A rope drum for a small overhead hoist sits on this shaft between a gearbox and an outer bearing. Distances are from the front end of the gearbox's hollow shaft.

- Behind: the hollow shaft, 28 mm bore, 112 mm long, with an 8 x 7 x 70 key at its middle. A limit switch's spindle meets the shaft end at 118 mm; its 5 mm crank pin, 9 mm off the axis, reaches 8 mm in.
- In front: the drum, from 7 to 155 mm. Its two hubs are 32 mm long, bored 28 mm, each with an 8 x 7 x 28 key.
- Outer bearing: 20 mm bore, from 158.7 to 189.7 mm. A cover plate begins at 204 mm.
- Drum and gearbox must be fixed endways.
- Rope load 1 kN; torque 150 N m, peak 225 N m.
- Three a year.

Everything is placed from one collar, 36 mm across and 7 mm long. It fills the space between gearbox and drum, and a circlip beyond each of them closes the stack. The seats are 27.97 mm, so hubs and hollow shaft slide on. At the outer end the shaft steps down to a 20 mm journal, with its shoulder 0.7 mm short of the bearing.

Bending is mild: about 50 N m on a 28 mm section is 23 MPa. The keys matter more. If one hub took the full 225 N m, its key would press with 16 kN on 20 x 4 mm of keyway, or 200 MPa. That is too close to yield for mild steel, so the shaft is 42CrMo4.

It is turned from both ends on the tailstock, then three keyways are milled in line. The 5 mm hole for the crank pin is 10 mm deep, so the pin cannot bottom.

The model, in FreeCAD:

```python
"""Drum shaft, along Z. The front end of the gearbox's hollow shaft is at z = 34; the drum lies below it, the limit switch above."""

import FreeCAD as App
import Part
from FreeCAD import Vector

LEAD_IN = 0.5
SLIP = 0.03  # comes off a shaft that slides into its bore

UCF_I = 15  # height of the bearing's middle
UCF_B = 31  # inner ring's length
UCF_SHORT = 12.7  # inner ring from the middle to its short end
THIN_T = 6
CLIPS = {12: (11.5, 1, 3.3, 1.8), 16: (15.2, 1, 3.7, 2.2), 18: (17, 1.2, 3.9, 2.4), 20: (19, 1.2, 4, 2.6), 25: (23.9, 1.2, 4.4, 3), 28: (26.6, 1.5, 4.7, 3.2)}  # DIN 471: groove, thickness, lug, width
KEYS = {6: (6, 3.5, 2.8), 8: (7, 4, 3.3)}  # DIN 6885 by width: height, depth in the shaft, depth in the hub
DRUM_KEY = (8, 28)
OUTPUT_KEY = (8, 70)
HOIST_Y = 90
HOIST_HUB = 56
BARREL_L = 136
BARREL_Y = -115
SHAFT_D, SHAFT_COLLAR, JOURNAL_D, SHAFT_ENDS = 28, 36, 20, (-156, 152)
DRIVER_R, DRIVER_D, DRIVER_L = 9, 5, 8  # the geared switch's crank pin runs in a hole in the shaft's end
FRAME_FRONT = -170
PAD_T = 12


def clip_groove(d, start, way=1):
    """The DIN 471 groove that begins at start and runs that way."""
    groove, thickness = CLIPS[d][:2]
    return (groove, *sorted((start, start + way * (thickness + 0.1))))


DRUM_FACES = (BARREL_Y - THIN_T, BARREL_Y + BARREL_L + THIN_T)
JOURNAL_END = FRAME_FRONT + PAD_T + UCF_I - UCF_SHORT + UCF_B
DRUM_SHAFT = [(JOURNAL_D, SHAFT_ENDS[0], JOURNAL_END + 0.7), (SHAFT_D - SLIP, JOURNAL_END + 0.7, DRUM_FACES[1]), (SHAFT_COLLAR, DRUM_FACES[1], HOIST_Y - HOIST_HUB), (SHAFT_D - SLIP, HOIST_Y - HOIST_HUB, SHAFT_ENDS[1])]
SHAFT_GROOVES = [clip_groove(SHAFT_D, DRUM_FACES[0], -1), clip_groove(SHAFT_D, HOIST_Y + HOIST_HUB)]
SHAFT_KEYWAYS = [(DRUM_FACES[0] + 17, *DRUM_KEY), (DRUM_FACES[1] - 17, *DRUM_KEY), (HOIST_Y, *OUTPUT_KEY)]


def disc(d, z0, z1):
    return Part.makeCylinder(d / 2, z1 - z0, Vector(0, 0, z0))


def turn(steps, grooves=()):
    """A row of (diameter, z0, z1) steps, with a lead-in at both ends."""
    discs = [disc(*step) for step in steps]
    body = discs[0].multiFuse(discs[1:]).removeSplitter()
    ends = (steps[0][1], steps[-1][2])
    rims = [e for e in body.Edges if any(abs(e.CenterOfMass.z - z) < 1e-4 for z in ends)]
    body = body.makeChamfer(LEAD_IN, rims)
    for d, z0, z1 in grooves:
        body = body.cut(disc(d + 4, z0, z1).cut(disc(d, z0, z1)))
    return body


def shaft_keyway(d, z, width, length):
    """The cutter for a round-ended keyway on the +X side."""
    x = d / 2 - KEYS[width][1]
    r = width / 2
    low, high = z - length / 2 + r, z + length / 2 - r
    seat = Part.Wire([
        Part.LineSegment(Vector(x, r, low), Vector(x, r, high)).toShape(),
        Part.Arc(Vector(x, r, high), Vector(x, 0, high + r), Vector(x, -r, high)).toShape(),
        Part.LineSegment(Vector(x, -r, high), Vector(x, -r, low)).toShape(),
        Part.Arc(Vector(x, -r, low), Vector(x, 0, low - r), Vector(x, r, low)).toShape(),
    ])
    return Part.Face(seat).extrude(Vector(width, 0, 0))


shaft = turn(DRUM_SHAFT, grooves=SHAFT_GROOVES)
for keyway in SHAFT_KEYWAYS:
    shaft = shaft.cut(shaft_keyway(SHAFT_D, *keyway))
shaft = shaft.cut(Part.makeCylinder(DRIVER_D / 2, DRIVER_L + 2, Vector(-DRIVER_R, 0, SHAFT_ENDS[1]), Vector(0, 0, -1)))

result = shaft
Part.show(result)
```
